- This cross wall ties the frame of a low lifting robot together and backs the two blocks on which its wheel rockers pivot.
- Datum: y from the centre line, z from the floor.
- It joins a steel base plate, top at z 21, with a 25 mm wide slot along this wall's front face at each block's place, and two upright steel walls that fill y 70 to 85 on each side. These are notched down to z 111 where it crosses.
- A lift plate comes down to z 142.
- Between the upright walls, gears turn under this one. The nearest is 95 mm across, with its axis at z 72, 29 mm behind the rear face.
- A round socket for a guide post, 35 mm across, stands on the base plate at y ±172, with its axis 34 mm in front of the front face.
- Pivot blocks, 48 wide and 68 high, bear on the front face at y ±222.5, z 62. Each has four M10 threads on 22 × 48.
- Each pivot pushes up with as much as 5 kN, 66 mm in front of the block's face.
- Both blocks must end at the same height, square to the robot, however inaccurate the frame is.
- One per robot, 200 a year.

The blocks set the wheels' height, camber and toe, so their seats can't depend on a weld. I cut a 12 mm S235 plate by laser, weld it in, and only then mill both seats in one set-up.

Each seat is 2 mm deep and ends in a shoulder at z 96, the block's upper edge. The wheel's push goes into that shoulder, not into bolt friction. The seats are open at the foot and the outer end, so a long end mill can enter through the base plate's slots. The bolts see the tilting moment: 5 kN × 66 mm over 58 mm is 5.7 kN, shared by the two lower M10s.

The middle is a bridge from z 111 to 140, which drops into the notches and stays 2 mm under the lowered lift plate and 1.1 mm clear of the nearest gear. The wings reach down to the base plate from y 85.2 to 246, so they can be welded to it and to the walls. Each wing has a 56 mm window.

The part in CadQuery (millimetres):

```python
"""Bulkhead."""

import cadquery as cq

BELLY = 15
ARM_T = 40
ROCKER_Y = 268
PIVOT_Z = 62
BUSH_FLANGE = 1.5
BLOCK_W = 48
BLOCK_H = 68
BLOCK_BOLTS = (22, 48)
BLOCK_Y = ROCKER_Y - ARM_T / 2 - BUSH_FLANGE - BLOCK_W / 2
SEAT_DEEP, SEAT_Y, SEAT_RUNOUT = 2, 198, 10  # a shouldered seat, milled in the welded bulkhead, sets each block's height, camber and toe
BASE_T = 6
FLOOR = BELLY + BASE_T
CHEEK_Y = 70
CHEEK_T = 15
CHEEK_OUT = CHEEK_Y + CHEEK_T
BULKHEAD_T = 12
BULKHEAD_TOP = 140
BRIDGE_Z = 111
LOOM_HOLE = (148, 76, 56, 56)
CLEAR = {3: 3.4, 4: 4.5, 5: 5.5, 6: 6.6, 8: 9, 10: 11}
SIDES = (-1, 1)  # left, right
CORNERS = [(e, s) for e in (-1, 1) for s in SIDES]  # the signs of a grid's four corners


def grid(pitch, about=(0, 0)):
    return [(about[0] + a * pitch[0] / 2, about[1] + b * pitch[1] / 2) for a, b in CORNERS]


BLOCK_SCREWS = [spot for s in SIDES for spot in grid(BLOCK_BOLTS, (s * BLOCK_Y, PIVOT_Z))]
BULKHEAD_Y = BLOCK_Y + BLOCK_W / 2 - 0.5


def bulkhead_blank():
    """As y and z. It bridges the cheeks and backs the rockers' pivot blocks."""
    gap, low = CHEEK_OUT + 0.2, PIVOT_Z + BLOCK_H / 2 + 8
    half = [(gap, BRIDGE_Z), (gap, FLOOR), (BULKHEAD_Y, FLOOR), (BULKHEAD_Y, low), (CHEEK_OUT + 60, BULKHEAD_TOP)]
    loom_holes = (
        cq.Workplane("YZ")
        .pushPoints([(s * LOOM_HOLE[0], LOOM_HOLE[1]) for s in SIDES])
        .rect(*LOOM_HOLE[2:])
        .extrude(BULKHEAD_T)
        .edges("|X")
        .fillet(20)
    )
    return (
        cq.Workplane("YZ")
        .polyline(half + [(-y, z) for y, z in half[::-1]])
        .close()
        .extrude(BULKHEAD_T)
        .edges("|X").edges(">>Z[-3]")  # the shoulders, below the bridge and the top
        .fillet(6)
        .edges("|X").edges(">>Z")
        .fillet(30)
        .cut(loom_holes)
        .pushPoints(BLOCK_SCREWS)
        .circle(CLEAR[10] / 2)
        .cutBlind(BULKHEAD_T)
    )


# each block's seat is open to the foot and to the end, and runs out short of the post's socket
seats = (
    cq.Workplane("XY")
    .pushPoints([(SEAT_DEEP - SEAT_RUNOUT, s * BULKHEAD_Y) for s in SIDES])
    .slot2D(2 * (BULKHEAD_Y - SEAT_Y) + 2 * SEAT_RUNOUT, 2 * SEAT_RUNOUT, 90)
    .extrude(PIVOT_Z + BLOCK_H / 2)
)

result = bulkhead_blank().cut(seats)
```
